The squeegee of a scrubber dryer has to rock fore and aft under the arm that carries it, so that both its lips stay on the floor. Datum: the rocking pivot, 79 mm above the floor; distances to the rear and upward.
- Arm: a steel channel, 50 mm wide inside, its roof 18 mm above the pivot.
- Pivot: a 10 mm pin through both of the arm's sides.
- Travel: 4 degrees each way. An M5 screw on the machine's right, 22 mm behind the pivot, runs in a slot in the arm and ends it.
- Squeegee: a flat back 33 mm below the pivot, with M5 screws on the centre line, 11 and 37 mm behind it.
- Hose spigot: 27 mm in diameter, rising from that back, 18 mm ahead of the pivot.
- Drag: up to 100 N at floor level.
- Dirty water with detergent.
- 600 a year.

A channel inside a channel makes the hinge: two cheeks for the pin and a floor to bolt the squeegee to, from one blank with two bends. It is 3 mm stainless 304, because dirty water reaches every face and paint would wear off at the pivot.

It is 49 mm wide outside, which leaves 0.5 mm to each side of the arm, so the squeegee can't yaw much. The cheeks end 11 mm above the pivot. When the hanger tips by 4 degrees, their rear corners rise to about 14 mm and stay clear of the roof.

The floor runs from 11 mm ahead of the pivot to 47 mm behind it. A bite of 29 mm diameter in its front edge clears the hose spigot by 1 mm.

Only the right cheek has the stop's hole. With 100 N at the floor, 79 mm below the pivot, the stop takes 359 N: 24 MPa on a 5 mm screw in 3 mm sheet.

The part in FreeCAD (millimetres):

```python
"""Squeegee hanger. x is the machine's left, y its rear; the origin lies on the floor, 130 ahead of the rocking pivot and 79 below it."""

import FreeCAD as App
import Part
from FreeCAD import Vector

BEND_R = 1.25  # inside radius of bent sheet, in thicknesses
PIN_D = 10
BRIDGE_X = 25
BRIDGE_STOP_R = 22
SHEET_T = 3
SQUEEGEE_AT = (130, 79)
SQUEEGEE_Y = -310
SQUEEGEE_R = (406, 438)
SQUEEGEE_Z = (24, 43, 46)
RISER_D = 22


def rounded_block(half_width, y0, y1, z0, z1, radius):
    """A block about x = 0 with its two lower edges along y rounded."""
    block = Part.makeBox(2 * half_width, y1 - y0, z1 - z0, Vector(-half_width, y0, z0))
    edges = [e for e in block.Edges if abs(e.CenterOfMass.z - z0) < 1e-6 and e.BoundBox.YLength > 1]
    return block.makeFillet(radius, edges)


SQUEEGEE_MID = sum(SQUEEGEE_R) / 2
INTAKE = Vector(0, SQUEEGEE_Y + SQUEEGEE_MID, SQUEEGEE_Z[2])
HANGER_SCREWS = [Vector(0, y, SQUEEGEE_Z[2]) for y in (141, 167)]

y, z = SQUEEGEE_AT
front, rear = y - 11, HANGER_SCREWS[1].y + 10
bottom, top = SQUEEGEE_Z[2], z + 11
outside = BRIDGE_X - 2 + SHEET_T / 2

hanger = rounded_block(outside, front, rear, bottom, top, (BEND_R + 1) * SHEET_T)
hanger = hanger.cut(rounded_block(outside - SHEET_T, front, rear, bottom + SHEET_T, top, BEND_R * SHEET_T))

holes = [
    Part.makeCylinder((RISER_D + 7) / 2, SHEET_T, INTAKE),
    Part.makeCylinder((PIN_D + 0.2) / 2, 60, Vector(-30, y, z), Vector(1, 0, 0)),
    Part.makeCylinder(5.2 / 2, 30, Vector(0, y + BRIDGE_STOP_R, z), Vector(-1, 0, 0)),
]
holes += [Part.makeCylinder(5.5 / 2, SHEET_T, p) for p in HANGER_SCREWS]
hanger = hanger.cut(holes).removeSplitter()

result = hanger
Part.show(result)
```
